- The user turns this by hand to set an angle and reads that angle on it in 10 degree steps.
- Datum: its edge nearest the chamber. A fixed 38 mm sleeve runs inside it up to 46.5, with an index line that ends at 0.
- Drive: an 11.99 stainless stem, at 47 to 54, with a retaining clip just below 47 to rest on. It passes 0.98 N m. The user must be able to reset zero.
- Lock: a 9.96 plug, 14 mm off the axis, from 41.5 to 54. It must slide 0.2 each way along the axis and push sideways with 70 N. Its screw head, 10 across, stands outside from 58.5.
- Room: 48 mm diameter, so that flange bolts can pass.
- Indoor air, 150 °C bake.
- Yearly need: 400.

A light, clean piece that is turned by hand suits turned 6061-T6, anodised grey with its fits masked.

The body is 41.6 across with a 38.6 bore, 0.3 clear of the sleeve. A straight knurl, 13 long, stands proud at 43 mm, inside the 48 limit. Full torque there takes 0.98 / 0.0215 = 46 N, which a hand can give.

The chamber-side edge tapers to 39.6 over 8 mm, which brings the scale down close to the index line. It has 36 engraved ticks, 3.5 mm apart at the edge, alternately 3.9 and 2.8 long. Ticks alone wouldn't tell the angle, for zero's would be one of 18 long ones, all alike. So numerals 3 mm high, from 0 to 300, are engraved behind every sixth tick, starting at a long one, and the user counts at most three ticks from the nearest. They fit on the taper, 0.6 clear of the ticks. Their heads point to the chamber, so they are upright to a user at the knob's outer end, and the reading rises as the knob is turned clockwise.

The end wall is 7 thick. It has a 12 H7 bore for the stem and a reamed 10 mm hole, 14 off the axis, in which the lock's plug slides. Two M4 set screws, 120 degrees apart and well clear of that hole, grip the stem. Loosening them frees the knob to reset zero. Their holes are opened to 4.3 for the first 6 mm, so the thread is cut only where the screws need it.

The part in build123d (millimetres):

```python
"""Knob."""

from math import atan2, degrees, hypot
from build123d import *

STEM_BORE = 12  # H7, for the stem
GRAVER_D, MARK_DEPTH = 0.8, 0.12  # the lines are round-bottomed and nearly 0.6 wide
KNOB_D = 41.6
KNOB_L = 54
KNOB_FILLET = 1.5
SKIRT_BORE, SKIRT_D, SKIRT_L = 38.6, 39.6, 8
KNURL_D, KNURL_FROM, KNURL_L, KNURL_TEETH, KNURL_MODULE = 43, 29.5, 13, 141, 0.3  # the straight knurl is hobbed, not rolled
KNURL_GAP, KNURL_FLANK = 0.8, 25  # a flute's width at the crest, and the slope of its sides
TICKS, TICK_LENGTHS = 36, (3.9, 2.8)
NUMERAL_STEP, NUMERAL_AT = 60, 6  # degrees from one to the next, and how far up the taper their middles lie
DIGIT_W, DIGIT_H, DIGIT_STROKE, DIGIT_TURN = 1.2, 2.4, 0.6, 7  # width and height between the strokes' middles; degrees per digit
# Each digit's strokes run between corners, left and right: 0 and 1 at its foot, 2 and 3 halfway, 4 and 5 at its head
DIGITS = {"0": "04 45 51 10", "1": "15", "2": "45 53 32 20 01", "3": "45 51 10 23",
          "4": "42 23 51", "6": "54 40 01 13 32", "8": "04 45 51 10 23"}
KNOB_END_T = 7
SET_D = 4
SET_FROM_END = 4
SET_ANGLES = (125, 245)
SET_CLEAR_D = 4.3
SET_CLEAR_L = 6
LOCK_R = 14
SHOE_BORE = 10
KNOB_FLOOR = KNOB_L - KNOB_END_T
KNURL_DEPTH = 2.25 * KNURL_MODULE
SKIRT_SLOPE = atan2((KNOB_D - SKIRT_D) / 2, SKIRT_L)
GRAVER_LIFT = GRAVER_D / 2 - MARK_DEPTH


def outline(*corners):
    """Points (diameter, z) of a turned outline; a corner's third number is its chamfer."""
    points = []
    for i, (d, z, *size) in enumerate(corners):
        if not size:
            points.append((d, z))
            continue
        for d2, z2, *_ in (corners[i - 1], corners[(i + 1) % len(corners)]):
            share = size[0] / hypot((d2 - d) / 2, z2 - z)
            points.append((d + (d2 - d) * share, z + (z2 - z) * share))
    return points


def half_section(*corners):
    """The sketch of a turned outline, on the XZ plane."""
    with BuildSketch(Plane.XZ) as section:
        Polygon(*[(d / 2, z) for d, z in outline(*corners)], align=None)
    return section.sketch


def radial(angle, r, z):
    """A place on a radius, its z pointing outward."""
    return Rot(Z=angle) * Pos(r, 0, z) * Rot(Y=90)


rise = (KNURL_D - KNOB_D) / 2
knurl_end = KNURL_FROM + KNURL_L
with BuildPart() as knob:
    revolve(half_section(
        (SKIRT_D, 0), (KNOB_D, SKIRT_L), (KNOB_D, KNURL_FROM), (KNURL_D, KNURL_FROM + rise),
        (KNURL_D, knurl_end - rise), (KNOB_D, knurl_end), (KNOB_D, KNOB_L),
        (STEM_BORE, KNOB_L), (STEM_BORE, KNOB_FLOOR), (SKIRT_BORE, KNOB_FLOOR), (SKIRT_BORE, 0)), Axis.Z)
    fillet(knob.faces().sort_by(Axis.Z)[-1].outer_wire().edges(), KNOB_FILLET)
    with BuildSketch(Plane.XY.offset(KNURL_FROM)):
        with PolarLocations(KNURL_D / 2, KNURL_TEETH):
            Trapezoid(KNURL_GAP, KNURL_DEPTH, 90 - KNURL_FLANK, rotation=90, align=(Align.CENTER, Align.MIN))
    extrude(amount=KNURL_L, mode=Mode.SUBTRACT)
    for i, length in enumerate(TICK_LENGTHS):
        with PolarLocations(SKIRT_D / 2 + GRAVER_LIFT, TICKS // 2, i * 360 / TICKS):
            Cylinder(GRAVER_D / 2, 2 * length, rotation=(0, degrees(SKIRT_SLOPE), 0), mode=Mode.SUBTRACT)
    for angle in range(0, 360, NUMERAL_STEP):  # numerals, their heads toward the chamber
        numeral = str(angle)
        for i, digit in enumerate(numeral):
            turn = angle + ((len(numeral) - 1) / 2 - i) * DIGIT_TURN
            floor = radial(turn, SKIRT_D / 2, 0) * Rot(Y=degrees(SKIRT_SLOPE)) * Pos(-NUMERAL_AT, 0, -MARK_DEPTH)
            with BuildSketch(Plane(floor * Rot(Z=-90))):
                for stroke in DIGITS[digit].split():
                    (x, y), (x2, y2) = [((int(c) % 2 - 0.5) * DIGIT_W, (int(c) // 2 - 1) * DIGIT_H / 2) for c in stroke]
                    with Locations(((x + x2) / 2, (y + y2) / 2)):
                        Rectangle(abs(x2 - x) + DIGIT_STROKE, abs(y2 - y) + DIGIT_STROKE)
    extrude(amount=2 * MARK_DEPTH, mode=Mode.SUBTRACT)
    with Locations([radial(angle, KNOB_D / 2, KNOB_L - SET_FROM_END) for angle in SET_ANGLES]):
        CounterBoreHole(SET_D / 2, SET_CLEAR_D / 2, SET_CLEAR_L, KNOB_D / 2)
    with BuildSketch(Plane.XY.offset(KNOB_FLOOR)):
        with Locations((-LOCK_R, 0)):
            Circle(SHOE_BORE / 2)
    extrude(amount=KNOB_END_T, mode=Mode.SUBTRACT)

result = knob.part
```
